A dosing tower with two full bottles, 70 N in all, has to hang from the side of an instrument's bracket, with its centre of gravity up to 130 mm outboard of the part that carries it. Taking the rear one of two M5 threads in the bracket's upright face as zero, x forward and z up, the second thread is at 27/−19, and the tower's horizontal foot plate has its top at z = −173 with 5.5 mm holes at x = 52, 76 and 100, 14 mm outboard of the bracket's face, reached from below. The part must fit the 30 mm gap between bracket face and tower, of which the instrument's housing takes the first 8.5 mm; leads cross the gap from an 18 mm port at 84/−143, a 4 mm hose crosses beside them and turns up along the tower, a wall of the host stands at x = −16, and 300 are needed yearly in acid air.

The gap calls for a flat, upright plate. At 8 mm it has room for M5 threads in its lower edge and stands clear of housing and tower when spacers hold it 10 mm off the bracket. It is laser-cut from 6061-T6 and powder coated.

The load lies outboard, so the plate bends across its thickness: 70 N × 130 mm = 9.1 N m. The weakest section is beside the window for the leads, where 40 mm of the 64 mm width remain. There the stress is 9100 / 427 mm³ = 21 MPa.

The window is 24 mm square with 5 mm corners, wider than the port, so plugs and hose pass.

Above, the plate sweeps rearward to two 6 mm holes for the bracket's screws and ends 8 mm behind the rear one, clear of the host's wall. Three M5 threads, 13.5 mm deep, take the foot plate from below.

The part in OpenSCAD (millimetres):

```openscad
/* Tower hanger. Stands in the gap between housing and tower, and hangs tower, stand and bottles on the bracket.
Drawn lying flat: x points forward, y up and z toward the bracket. The bracket's rear thread, the brief's zero, is at x = -239, y = 185 */

$fn = 96;
eps = 0.01;

TOWER_X = -155;
TOWER_Z = [12, 299];
CABLE_PORT_Z = 42;
LINK_X = [-40, 24];
HANGER_T = 8;
Z_HANGER_TOP = 190;
HANGER_WINDOW = 24;
HANGER_SCREWS = [[-239, 185], [-212, 166]];  // x and z of the bracket's two threads
HANGER_FOOT_SCREWS = [-32, -8, 16];  // x from the tower's middle
PITCH = 0.8;  // M5


// A blind threaded hole along +z. depth is that of the thread; the core ends in the drill's point.
module tapped(size, depth) {
    core = size - PITCH;
    core_depth = depth + 3 * PITCH;
    rotate_extrude()
        polygon([
            [0, -eps],
            [size / 2, -eps],
            [size / 2, depth],
            [core / 2, depth],
            [core / 2, core_depth],
            [0, core_depth + core / 2 / tan(59)]
        ]);
}


module drilled(d, depth) {
    translate([0, 0, -eps])
        cylinder(d = d, h = depth + 2 * eps);
}


function unit(v) = v / norm(v);
function xy(c) = [c[0], c[1]];

// The arc of radius r that rounds corner c between its neighbours.
function arc(before, c, after, r) =
    let (
        u = unit(before - c),
        v = unit(after - c),
        angle = acos(u * v),
        centre = c + unit(u + v) * r / sin(angle / 2),
        start = c + u * r / tan(angle / 2) - centre,
        from = atan2(start[1], start[0]),
        turn = (cross(u, v) < 0 ? 1 : -1) * (180 - angle),
        steps = ceil($fn * abs(turn) / 360)
    )
    [for (i = [0:steps]) centre + r * [cos(from + turn * i / steps), sin(from + turn * i / steps)]];


// A flat outline from corners [x, y]; a third number is that corner's radius.
module rounded_polygon(corners) {
    n = len(corners);
    polygon([
        for (i = [0:n - 1])
            let (c = corners[i])
            each len(c) == 3
                ? arc(xy(corners[(i + n - 1) % n]), xy(c), xy(corners[(i + 1) % n]), c[2])
                : [c]
    ]);
}


// Its x and y are the product's x and z. The tower's leads and the suction tube pass through the window.
module hanger_outline() {
    rear = TOWER_X + LINK_X[0];
    front = TOWER_X + LINK_X[1];
    tip = HANGER_SCREWS[0][0] - 8;
    difference() {
        rounded_polygon([
            [rear, TOWER_Z[0]],
            [front, TOWER_Z[0]],
            [front, 110, 20],
            [-180, Z_HANGER_TOP, 10],
            [tip, Z_HANGER_TOP, 5],
            [tip, 175, 8],
            [rear, 135, 20]
        ]);
        translate([TOWER_X, CABLE_PORT_Z + 2])
            offset(r = 5)
                square(HANGER_WINDOW - 2 * 5, center = true);
    }
}


difference() {
    linear_extrude(HANGER_T)
        hanger_outline();

    for (p = HANGER_SCREWS)
        translate(p)
            drilled(6, HANGER_T);

    for (x = HANGER_FOOT_SCREWS)
        translate([TOWER_X + x, TOWER_Z[0], HANGER_T / 2])
            rotate([-90, 0, 0])
                tapped(5, 13.5);
}
```
